- Closes the side of a battery bay on an outdoor voice unit and keeps its foam seal squeezed. 100 a year.
- Datum: x forward from the base's rear edge, y up from the deck, z outward from the case's left side face (a left-handed set).
- Case: the face runs from x 8 to 185.8 and y 0 to 30. It has an M3 thread at x 13, y 18.
- Front block: a slot from x 186 to 202, y 11.7 to 24.3, z -1.5 to 4. An M3 screw enters it from outside at x 195, y 18, and needs a thread to pull on.
- Foam between x 25 and 166 pushes outward with about 50 N. The seal allows 0.5 mm of bow.
- Nothing may stand out beyond z 4.
- Rain, -20 to 55 °C. A fitter opens it with hex keys.

With fixings only at the two ends, stiffness decides this part. A 4 mm aluminium plate 29.8 mm high has 159 mm⁴; the foam's 50 N, taken on the middle 141 mm of the 182 mm between screws, bows it by 50 x (8 x 182³ - 4 x 182 x 141² + 141³) / (384 x 70,000 x 159) = 0.43 mm. At 3 mm it would bow 1.0 mm, and a printed plastic plate of the same size over 10 mm.

The outline is laser-cut, then drilled, tapped and anodised. A tab 12 mm high reaches 15 mm into the block's slot. The slot's spare 1.5 mm lets the tab enter at a slant, so the door hooks in and swings shut. The outside screw then draws the tab against the slot's outer wall by an M3 thread in the tab. The rear screw is countersunk, to stay flush. The lower edge clears the deck by 0.2 mm.

The model, in CadQuery:

```python
"""Battery door. Aluminium, to keep its gasket squeezed between its two ends. Its tab hooks into the front block, and it swings shut. x is forward, y up, z inward from the door's outer face: the brief's z is 4 minus this one."""

import cadquery as cq

M3_CLEAR = 3.4
M3_SINK = 6.9
GAP = 0.2
BASE_L = 186
END_YS = (13, 181)
LOWER_REAR = 8
LOWER_H = 30
LOWER_R = 1
LOWER_FRONT = BASE_L - GAP
DOOR_T = 4
DOOR_SCREW_Z = 18
TAB_L = 15
TAB_H = 12
LOCK_Y = 195


low, high = DOOR_SCREW_Z - TAB_H / 2, DOOR_SCREW_Z + TAB_H / 2
door = (
    cq.Workplane("XY")
    .polyline([(LOWER_REAR, GAP), (LOWER_FRONT, GAP), (LOWER_FRONT, low), (BASE_L + TAB_L, low), (BASE_L + TAB_L, high),
               (LOWER_FRONT, high), (LOWER_FRONT, LOWER_H), (LOWER_REAR, LOWER_H)])
    .close()
    .extrude(DOOR_T)
    .edges("|Z and >X").fillet(2)
    .edges("|Z and <X and >Y").fillet(LOWER_R)
    .faces("<Z").workplane(origin=(END_YS[0], DOOR_SCREW_Z, 0))
    .cskHole(M3_CLEAR, M3_SINK, 90)
    .faces("<Z").workplane(origin=(LOCK_Y, DOOR_SCREW_Z, 0))
    .hole(3)
)

result = door
```
